The spine of a screwdriving head joins its vertical axis to the carriage behind. Positions (right/up, mm) are from the carriage's lower 5 mm dowel. A second dowel is at 0/22, and M6 screws come through the carriage at ±18/0 and ±26/21, reaching 11 mm out of it. In front are a guide rail with M4 screws at −14/18, 78, 138 and 198, M5 stop pins at 1/241 and 46/117, and a home sensor on M3 screws at 35.5/48 and 55, whose lead must go up and to the rear. A bearing block with M4 threads at 16.5 and 41.5/81 is screwed on from behind. A top plate rests at 286 on M5 screws at −26, 8 and 42. The cover, 87.6 mm wide inside and centred at 8, has M4 side screws at −1, 110 and 221. Thrust peaks at 200 N, 104 mm in front. 300 yearly.

Nearly every neighbour screws into this plate, so its thickness follows from the threads. At 12 mm it takes the 11 mm of M6 and still leaves room for M4 and M5 screws in its edges.

Strength is no issue. The thrust gives 200 × 110 = 22,000 N mm about mid-thickness. Where holes leave about 62 mm of width, that is 22,000 / (62 × 12² / 6) = 15 MPa.

I mill it from 6061: light, because the head travels, and flat enough for the rail. It fills the cover's 87.6 mm and is 297 mm tall, from 11 mm below the datum to the top plate.

The bearing block's screws are sunk from behind, so the carriage's side stays flat. The sensor's lead lies in a groove 5 mm wide and 4 mm deep, clear of the slide, and leaves through a slot near the top.

The part in build123d (millimetres):

```python
"""Back plate. x runs right, y to the rear and z up; the lower dowel, from which the brief measures, is at x = -8, z = 453, and the front face at y = 440."""

from functools import cache
from math import ceil
from build123d import *

THIN = 1.21
PITCH = {3: 0.5, 4: 0.7, 5: 0.8, 6: 1.0, 8: 1.25, 10: 1.5}
TAP_DRILL = {3: 2.5, 4: 3.3, 5: 4.2, 6: 5.0, 8: 6.8, 10: 8.5}
CLEAR = {3: 3.4, 4: 4.5, 5: 5.5, 6: 6.6, 8: 9.0, 10: 11.0}
COUNTERBORE = {3: 6.5, 4: 8.2, 5: 9.5, 6: 11.0, 8: 14.0}
SLIP = 0.03
FLAG_V = 2.5
GUIDES = {20: (20, 17.5, 60, 5, 9.5, 8.5, 44, 77.5, 30, 32, 36, 5, 6), 15: (15, 15, 60, 4, 7.5, 5.3, 34, 61.4, 28, 26, 26, 4, 5), 12: (12, 8, 25, 3, 6, 4.5, 27, 45.4, 13, 20, 20, 3, 3.5)}
BUMPER_STUD = (5, 7)
HEAD_HALF = 45
HEAD_Y = (361, 452)
HEAD_Z = (442, 796)
HEAD_IN = HEAD_HALF - THIN
BACK_Y = 440
TONGUE_X = (-42, 26)
Z_UP, Z_DOWN = 30, 70
Z_RAIL_X = -22
Z_RAIL_Z = 561
Z_RAIL_L = 230
SLIDE_Y = (402, 412)
SLIDE_Z = (424, 646)
SCREW_AT = (21, 424)
SCREW_FOOT = 540
NUT_Z = 658
TOP_PLATE_Z = (739, 756)
Z_FLAG_AT = (30, 478)
X, Y, Z = Vector(1, 0, 0), Vector(0, 1, 0), Vector(0, 0, 1)
WAY = {"x": X, "y": Y, "z": Z, "+x": X, "+y": Y, "+z": Z, "-x": -X, "-y": -Y, "-z": -Z}
CUT = Mode.SUBTRACT


def about(middle, size):
    return middle - size / 2, middle + size / 2


def grid(us, vs):
    return [(u, v) for u in us for v in vs]


def both(u):
    return -u, u


def plane_at(axis, at):
    return {"x": Plane.YZ.offset(at), "y": Plane.XZ.offset(-at), "z": Plane.XY.offset(at)}[axis]


def frame(origin, x_way, z_way):
    return Plane(origin, x_way, z_way).location


HERE = Location()
Z_FLAG = frame((Z_FLAG_AT[0], SLIDE_Y[1], Z_FLAG_AT[1]), Z, -Y)
Z_SENSOR = Z_FLAG * Pos(Z_UP + 8, FLAG_V, SLIDE_Y[1] - BACK_Y)
Z_RAIL = frame((Z_RAIL_X, BACK_Y, Z_RAIL_Z), Z, -Y)


class Screws:
    """A pattern of like screws. The heads bear at `at` and look toward `side`; the thread begins `grip` under them."""

    def __init__(self, kind, d, length, side, at, points, grip):
        self.kind, self.d, self.length, self.grip = kind, d, length, grip
        face = plane_at(side[1], at)
        self.places = [frame(face.from_local_coords(p), face.x_dir, WAY[side]) for p in points]

    def only(self, places):
        others = Screws(self.kind, self.d, self.length, "+z", 0, [], self.grip)
        others.places = places
        return others

    def at(self, *frames):
        return self.only([f * p for f in frames for p in self.places])


def rail_screws(size, length):
    _, high, pitch, d, _, sunk = GUIDES[size][:6]
    count = int((length - 16) // pitch) + 1
    return Screws("Cap", d, 10 if size == 12 else 16, "+z", high - sunk, [((k - (count - 1) / 2) * pitch, 0) for k in range(count)], high - sunk)


def sided(kind, d, length, at, points, grip):
    """The same pattern on the left (-1) and on the right (1)."""
    return {s: Screws(kind, d, length, "+x" if s > 0 else "-x", s * at, points, grip) for s in both(1)}


HEAD_SCREWS = sided("Button", 4, 8, HEAD_HALF, grid([BACK_Y + 6], (452, 563, 674)), THIN)
SENSOR_SCREWS = Screws("Cap", 3, 8, "+z", 3, grid((-8, -15), [0]), 3)
Z_BUMPERS = Screws("Bumper", *BUMPER_STUD, "-y", BACK_Y, [(-7, NUT_Z + Z_UP + 6), (38, SLIDE_Z[1] - Z_DOWN - 6)], 0)
HEAD_BOLTS = Screws("Cap", 6, 25, "+y", HEAD_Y[1] + 14, grid(about(sum(TONGUE_X) / 2, 52), [474]) + grid(about(sum(TONGUE_X) / 2, 36), [453]), 14)
HEAD_DOWELS = grid([sum(TONGUE_X) / 2], (453, 475))
FOOT_BLOCK_BOLTS = Screws("Cap", 4, 16, "+y", BACK_Y + 7.5, grid(about(SCREW_AT[0], 25), [SCREW_FOOT - 6]), 7.5)
TOP_PLATE_BOLTS = Screws("Cap", 5, 20, "+z", TOP_PLATE_Z[0] + 10, grid((-34, 0, 34), [BACK_Y + 6]), 10)


def outline(points):
    """A closed sketch through (u, v), or (u, v, corner radius)."""
    with BuildSketch(mode=Mode.PRIVATE) as sketch:
        Polygon(*[p[:2] for p in points], align=None)
        for u, v, r in (p for p in points if len(p) > 2 and p[2]):
            fillet(sketch.vertices().sort_by_distance((u, v, 0))[0], r)
    return sketch.sketch


def corners(us, vs, r=0):
    return [(us[0], vs[0], r), (us[1], vs[0], r), (us[1], vs[1], r), (us[0], vs[1], r)]


def push(sketch, axis, span, mode=Mode.ADD, at=HERE):
    """Extrudes a sketch along x, y or z over a span; u and v are the other two axes."""
    way = Plane(at).from_local_coords(WAY[axis]) - at.position
    extrude(sketch.moved(at * plane_at(axis, min(span)).location), abs(span[1] - span[0]), dir=way, mode=mode)


def prism(points, axis, span, mode=Mode.ADD, at=HERE):
    push(outline(points), axis, span, mode, at)


def block(xs, ys, zs, mode=Mode.ADD, r=0, at=HERE):
    prism(corners(xs, ys, r), "z", zs, mode, at)


def rounds(d, centres, axis, span, mode=Mode.ADD, at=HERE):
    with BuildSketch(mode=Mode.PRIVATE) as sketch:
        with Locations(*centres):
            Circle(d / 2)
    push(sketch.sketch, axis, span, mode, at)


def holes(d, centres, axis, span, at=HERE):
    rounds(d, centres, axis, span, CUT, at)


def slots(length, width, centres, axis, span, turn=0):
    with BuildSketch(mode=Mode.PRIVATE) as sketch:
        with Locations(*centres):
            SlotOverall(length, width, rotation=turn)
    push(sketch.sketch, axis, span, CUT)


def turned(profile, mode=Mode.ADD, arc=(0, 360)):
    """Revolves a closed (r, z) profile about z."""
    revolve(outline(profile).moved(Rot(0, 0, arc[0]) * Plane.XZ.location), Axis.Z, arc[1] - arc[0], mode=mode)


def bores(places, d, start, end):
    with Locations(*[p * Pos(0, 0, -start) for p in places]):
        Cylinder(d / 2, end - start, align=(Align.CENTER, Align.CENTER, Align.MAX), mode=CUT)


def clearance(*patterns, sunk=0):
    """Clearance holes, with counterbores for sunk heads."""
    for s in patterns:
        bores(s.places, CLEAR[s.d], 0, s.grip)
        if sunk:
            bores(s.places, COUNTERBORE[s.d], -sunk, 0)


@cache
def blind_thread(d, deep):
    r, drilled = TAP_DRILL[d] / 2, deep + ceil(2.5 * PITCH[d])
    with BuildPart(mode=Mode.PRIVATE) as tool:
        turned([(0, 0), (d / 2, 0), (d / 2, -deep), (r, -deep), (r, -drilled), (0, -drilled - 0.6 * r)])
    return tool.part


def tapped(*patterns, through=0):
    """Tapped holes: through a wall of that thickness, or blind with room under the screw's tip."""
    for s in patterns:
        if through:
            bores(s.places, s.d, s.grip, s.grip + through)
        else:
            tool = blind_thread(s.d, ceil(s.length - s.grip + 1.5 * PITCH[s.d]))
            with Locations(*[p * Pos(0, 0, -s.grip) for p in s.places]):
                add(tool, mode=CUT)


with BuildPart() as plate:
    ys = (BACK_Y, HEAD_Y[1])
    block(both(HEAD_IN), ys, (HEAD_Z[0], TOP_PLATE_Z[0]))
    tapped(rail_screws(15, Z_RAIL_L).at(Z_RAIL), HEAD_BOLTS, Z_BUMPERS, through=ys[1] - ys[0])
    tapped(SENSOR_SCREWS.at(Z_SENSOR), TOP_PLATE_BOLTS, *HEAD_SCREWS.values())
    clearance(FOOT_BLOCK_BOLTS, sunk=5)
    holes(5 + SLIP, HEAD_DOWELS, "y", ys)
    slots(210, 5, [(Z_SENSOR.position.X, 617)], "y", (BACK_Y, BACK_Y + 4), turn=90)  # way for the sensor's lead
    slots(30, 5, [(Z_SENSOR.position.X, 707)], "y", ys, turn=90)

result = plate.part
```
